Two leg joints of a motion platform stand side by side on this part, which closes a welded box 350 mm wide. From the midpoint between them, on a face that falls 20° toward the machine's centre, the joints sit 88 mm to either side; each has a flange of 170 mm, a can of 90 mm that hangs 78 mm through the face, and six M10 screws on a 140 mm circle that reach 15 mm below the flange. A lifting eye, M20 with 30 mm of thread, stands upright on a level face 113 mm further out and 31 mm higher, with a 15 mm boss below to share its thread; each joint brings up to 20 kN at 42° from its axis, 60 mm above its face, and 60 parts are needed a year.

One face slopes for the joints and one is level for the eye, so a single 15 mm S235 plate with one 20° bend replaces two plates and a weld. The inside radius is 30 mm, twice the thickness. The level strip is only 54 mm long, too short for the die, so the blank is cut long and trimmed after bending.

The slope ends 95 mm below the joints' line, 10 mm beyond their flanges. Welding warps the plate, so the seats, 178 mm across and 1 mm deep, are faced afterwards, and the 90 mm holes bored with them. All threads are cut then too: the outermost M10 holes end 2 mm from the box's 10 mm side walls, where the welds run, and the eye's thread must run on unbroken from plate to boss.

A joint's tipping moment is 20 kN × sin 42° × 60 mm = 803 N m. The worst screw takes 4 × 803 / (6 × 0.14) = 3.8 kN from it and 2.5 kN of direct pull, in 14 mm of thread.

The model, in FreeCAD:

```python
"""Pedestal top. The sloping seat lies in XY; the level crown is bent down from it."""

import math
import FreeCAD as App
import Part
from FreeCAD import Vector

LOWER_HALF = 88  # half the spacing of a pair of lower joints
LEAD_IN = 1  # chamfer of the two 90 mm holes
PEDESTAL_W = 350
TOP_T = 15
CROWN_R = 887
RIDGE_R = 833
SEAT_TILT, RIDGE_BEND = 20, 30
SEAT_UP, SEAT_DOWN = 90, 95  # from the swivels up the slope to the ridge, and down to the seat's edge
EYE_R = 861
SPOT_D, SPOT_DEPTH = 178, 1  # faced under each swivel after welding
FLANGE_PCD = 140
CAN_D = 90
TILT = math.radians(SEAT_TILT)
FLANGE_ANGLES = range(30, 360, 60)


def polar(r, angle, left=0):
    """The point r out along the angle, and so far to the left of that line."""
    c, s = math.cos(math.radians(angle)), math.sin(math.radians(angle))
    return r * c - left * s, r * s + left * c


SEAT_TAPS = [(polar(FLANGE_PCD / 2, a)[0], side * LOWER_HALF + polar(FLANGE_PCD / 2, a)[1]) for side in (-1, 1) for a in FLANGE_ANGLES]
EYE_SEAT = App.Placement(Vector(SEAT_UP, 0, 0), App.Rotation(Vector(0, 1, 0), SEAT_TILT)) * App.Placement(Vector(EYE_R - RIDGE_R, 0, 0), App.Rotation())


def at(x, z):
    """A point of the side profile, on the near edge of the plate."""
    return Vector(x, -PEDESTAL_W / 2, z)


def bend(r):
    """Start, middle and end of the ridge's bend at radius r."""
    outer = RIDGE_BEND + TOP_T
    x0, z0 = SEAT_UP - outer * math.tan(TILT / 2), -outer
    return [at(x0 + x, z0 + z) for x, z in (polar(r, 90 - a) for a in (0, SEAT_TILT / 2, SEAT_TILT))]


crown = [at(SEAT_UP + x, z) for x, z in (polar(CROWN_R - RIDGE_R, -SEAT_TILT, -TOP_T), polar(CROWN_R - RIDGE_R, -SEAT_TILT))]
under = bend(RIDGE_BEND)
over = bend(RIDGE_BEND + TOP_T)
side = Part.Wire([
    Part.makeLine(at(-SEAT_DOWN, 0), at(-SEAT_DOWN, -TOP_T)),
    Part.makeLine(at(-SEAT_DOWN, -TOP_T), under[0]),
    Part.Arc(*under).toShape(),
    Part.makeLine(under[2], crown[0]),
    Part.makeLine(crown[0], crown[1]),
    Part.makeLine(crown[1], over[2]),
    Part.Arc(over[2], over[1], over[0]).toShape(),
    Part.makeLine(over[0], at(-SEAT_DOWN, 0)),
])
top = Part.Face(side).extrude(Vector(0, PEDESTAL_W, 0))

cuts = []
for y in (-LOWER_HALF, LOWER_HALF):
    spot = Vector(0, y, -SPOT_DEPTH)
    cuts.append(Part.makeCylinder(SPOT_D / 2, TOP_T, spot))
    cuts.append(Part.makeCylinder(CAN_D / 2, TOP_T + 1, Vector(0, y, -TOP_T - 1)))
    cuts.append(Part.makeCone(CAN_D / 2 + LEAD_IN, CAN_D / 2, LEAD_IN, spot, Vector(0, 0, -1)))
for x, y in SEAT_TAPS:
    cuts.append(Part.makeCylinder(10 / 2, TOP_T + 2, Vector(x, y, -TOP_T - 1)))
eye = Part.makeCylinder(20 / 2, TOP_T + 2, Vector(0, 0, -TOP_T - 1))
cuts.append(eye.transformed(EYE_SEAT.toMatrix()))

result = top.cut(cuts).removeSplitter()
Part.show(result)
```
